- Joins an air slide, which lifts a small gripper, to a robot's tool flange.
- Datum: the flange face and its axis.
- Flange: Ø50 rim that stands 9 mm proud of a Ø62 shoulder, four M6 on Ø40, and a Ø6 pin on the same circle, on the slide's side.
- Air slide: axis parallel, 48 mm to the side. Its 26 × 36 mm base lies 5 mm ahead of the flange face, with four M4 threads on 16 × 26 mm, screwed from behind.
- The flange screws must be reachable with the slide in place.
- Pull of the slide: up to 42 N. Slide, gripper and moulding weigh about half a kilogram.
- 200 a year, in oil mist.

The plate is 104 × 56 mm and 13 mm thick, milled from 6061-T6.

A Ø50 recess, 8 mm deep, fits over the flange's rim and centres the plate. It leaves 1 mm to the shoulder behind, so the plate seats on the flange face and nowhere else. The pin then fixes the angle through a reamed Ø6 hole.

Under the recess 5 mm remain, which also puts the slide's face 5 mm ahead, as asked. The pull bends this web with about 42 N × 48 mm = 2 N m. Over 56 × 5 mm that is about 9 MPa.

Beside the recess the full 13 mm is there. The slide's M4 heads are sunk 5 mm from behind and keep 8 mm under them. The M6 heads lie on the open front face beside the slide, where a key reaches them.

CAD program (CadQuery, mm):

```python
"""Hand plate. z runs ahead along the flange's axis, with the flange face at z = 103; the slide lies toward -x."""

import cadquery as cq

FLANGE_REACH = 103
LEAD_IN = 0.5
CLEARANCE = {2: 2.4, 3: 3.4, 4: 4.5, 5: 5.5, 6: 6.6, 8: 9, 10: 11, 16: 18}
COUNTERBORE = {3: 6.5, 4: 8, 5: 10, 6: 11, 8: 15, 10: 18, 16: 33}

TOOL_RIM = 50
TOOL_CIRCLE = 40
TOOL_DOWEL = 6
HAND_PLATE, HAND_PLATE_SPAN, HAND_X = (-74, 30, 56), (95, 108), -48

x0, x1, width = HAND_PLATE
bottom, top = HAND_PLATE_SPAN

plate = (
    cq.Workplane("XY", origin=((x0 + x1) / 2, 0, bottom))
    .rect(x1 - x0, width)
    .extrude(top - bottom)
)

# A bore for the tool rim, with a lead-in
plate = (
    plate.faces("<Z")
    .workplane(origin=(0, 0, bottom))
    .circle(TOOL_RIM / 2)
    .cutBlind(-(FLANGE_REACH - bottom))
    .faces("<Z")
    .edges("%CIRCLE")
    .chamfer(LEAD_IN)
)

# Flange screws and dowel
plate = (
    plate.faces(">Z")
    .workplane(origin=(0, 0, top))
    .polarArray(TOOL_CIRCLE / 2, 45, 360, 4)
    .hole(CLEARANCE[6])
    .faces(">Z")
    .workplane(origin=(0, 0, top))
    .pushPoints([(-TOOL_CIRCLE / 2, 0)])
    .hole(TOOL_DOWEL)
)

# Air slide screws, counterbored from below
plate = (
    plate.faces("<Z")
    .workplane(origin=(HAND_X, 0, bottom))
    .rarray(16, 26, 2, 2)
    .cboreHole(CLEARANCE[4], COUNTERBORE[4], 5)
)

result = plate
```
